This frame carries the wire drive of a welding robot inside a removable hood. The datum is the housing's rear left bottom corner; points are across and up. The hood is 188 wide, 245 long and 203 high, of 1.5 mm sheet, with 35 mm chamfers on top. M3 screws hold it at both ends, at (93, 181) and (166, 168).

M5 threads below lie 74 and 122 across, 135 and 215 forward. The feed motor outside the rear wall and its gear case inside share a 40 mm spigot and three M5 screws on a 104 circle at (134, 93), one of them straight above its centre; the drive weighs 4.7 kg. Wire enters at the rear and a 28 mm torch cable leaves in front, both at (44, 90). Two 26 mm grommets sit in front at (34, 50) and (112, 74). A door bolt, 4 by 14, drops into the floor 8 across and 129.5 forward. 400 a year.

Floor and both ends are one strip of 3 mm steel, bent twice into a U. That saves welding, and it leaves the left side open for threading wire. The strip lies 1.5 to 2.5 mm inside the housing's ends and sides, so that the hood can slip over it. Lengthwise the hood, less its two 1.5 mm ends, is 242 mm inside. A strip of that length would have no play, and the frame's powder coat, which adds some 0.15 mm, would make it jam. So the front wall stands 1 mm further back, which makes the strip 241 mm long outside; the M3 screws draw the ends together.

The rear wall is clamped between motor and gear case by their three screws, and 3 mm also gives the hood's M3 screws enough thread.

Wire and torch cable pass through notches instead of holes. These reach 71 mm across from the housing's left side and are open at the top, so a cable is laid in with its fittings on. The rear notch starts 40 mm up. The front one starts at 70, because the lower grommet's hole reaches up to 63. The upper right corners are cut off to follow the hood's chamfer. A slot in the floor, 5.3 by 18 mm, catches the door's bolt. It is laser cut, bent, tapped and powder coated.

CAD program (OpenSCAD, mm):

```openscad
// Feeder frame. Floor and both ends; the notches let the wire in and the torch cable out. The door shuts against its left edge.

$fn = 96;
eps = 0.01;

CLEAR_M5 = 5.5;
TAP_M3 = 3;
FEEDER_X = -98;
FEEDER_W = 188;
FEEDER_L = 245;
FEEDER_H = 203;
FEEDER_CHAMFER = 35;
HOOD_T = 1.5;
FRAME_T = 3;
FRAME_Y1 = FEEDER_L - HOOD_T - 1;  // the front wall's outside, 1 short of the hood's end, so that the hood slips over the coated frame
NOTCH_X = 71;
NOTCH_Z = [40, 70];
NOTCH_R = 14;
LATCH_SLOT = [113, 146];
HOOD_SCREWS = [[93, 181], [166, 168]];
LATCH_BOLT = [6, 10, 14];
FEEDER_SCREWS = [for (x = [-24 - FEEDER_X, 24 - FEEDER_X], y = [135, 215]) [x, y]];
SERVICE_HOLE = [112, 74];  // gas hose and feeder lead come in at the front, and so does the welding cable, in line with its lug
SERVICE_D = 26;
FEED_MOTOR = [134, 93];
FEED_MOTOR_D = 40.5;
FEED_MOTOR_PCD = 104;
POWER_BOSS = [42, 186, 50];  // on the feed head, the live side of the insulator: the welding cable is bolted to it
WELD_LUG_T = 16;

FEED_MOTOR_SCREWS = [for (a = [90, 210, 330]) FEED_MOTOR + FEED_MOTOR_PCD / 2 * [cos(a), sin(a)]];
WELD_HOLE = [POWER_BOSS[0] - WELD_LUG_T / 2, POWER_BOSS[2]];
LATCH_Y = (LATCH_SLOT[0] + LATCH_SLOT[1]) / 2;

top = FEEDER_H - 14;
bolt_x0 = LATCH_BOLT[0];
bolt_x1 = LATCH_BOLT[1];
bolt_w = LATCH_BOLT[2];

// Draws an (x, z) profile out along +y, from y.
module across(y, length) {
    translate([0, y + length, 0])
        rotate([90, 0, 0])
            linear_extrude(length) children();
}

module holes(points, d) {
    for (p = points) translate(p) circle(d = d);
}

// A rectangle with its two lower corners rounded.
module trough(u0, u1, v0, v1, r) {
    hull() {
        for (u = [u0 + r, u1 - r]) translate([u, v0 + r]) circle(r);
        translate([u0, v0 + r]) square([u1 - u0, v1 - v0 - r]);
    }
}

// The section of bent sheet: the inside radius is t.
module strip(t) {
    difference() {
        trough(HOOD_T, FRAME_Y1, 0, top, 2 * t);
        trough(HOOD_T + t, FRAME_Y1 - t, t, top + 1, t);
    }
}

module notch(z) {
    hull() {
        translate([NOTCH_X - NOTCH_R, z + NOTCH_R]) circle(NOTCH_R);
        translate([0, z]) square([NOTCH_X - NOTCH_R, FEEDER_H - z]);
        translate([0, z + NOTCH_R]) square([NOTCH_X, FEEDER_H - z - NOTCH_R]);
    }
}

module latch_opening() {
    translate([bolt_x0 - 0.3, LATCH_Y - bolt_w / 2 - 2])
        offset(r = 1) offset(delta = -1)
            square([bolt_x1 - bolt_x0 + 1.3, bolt_w + 4]);
}

difference() {
    translate([HOOD_T, 0, 0])
        rotate([90, 0, 90])
            linear_extrude(FEEDER_W - 2 * HOOD_T - 0.5) strip(FRAME_T);

    // notches in the back and front walls
    for (k = [0, 1])
        across(k * FEEDER_L / 2, FEEDER_L / 2) notch(NOTCH_Z[k]);

    // upper right corners
    across(0, FEEDER_L)
        polygon([
            [FEEDER_W, FEEDER_H - FEEDER_CHAMFER - 4],
            [FEEDER_W, FEEDER_H - 4],
            [FEEDER_W - FEEDER_CHAMFER, FEEDER_H - 4]
        ]);

    // floor
    translate([0, 0, -eps])
        linear_extrude(FRAME_T + 2 * eps) {
            latch_opening();
            holes(FEEDER_SCREWS, CLEAR_M5);
        }

    // back wall
    across(HOOD_T - eps, FRAME_T + 2 * eps) {
        holes(FEED_MOTOR_SCREWS, CLEAR_M5);
        holes([FEED_MOTOR], FEED_MOTOR_D);
    }

    // front wall
    across(FRAME_Y1 - FRAME_T - eps, FRAME_T + 2 * eps)
        holes([SERVICE_HOLE, WELD_HOLE], SERVICE_D);

    // hood screws, in both walls
    across(0, FEEDER_L) holes(HOOD_SCREWS, TAP_M3);
}
```
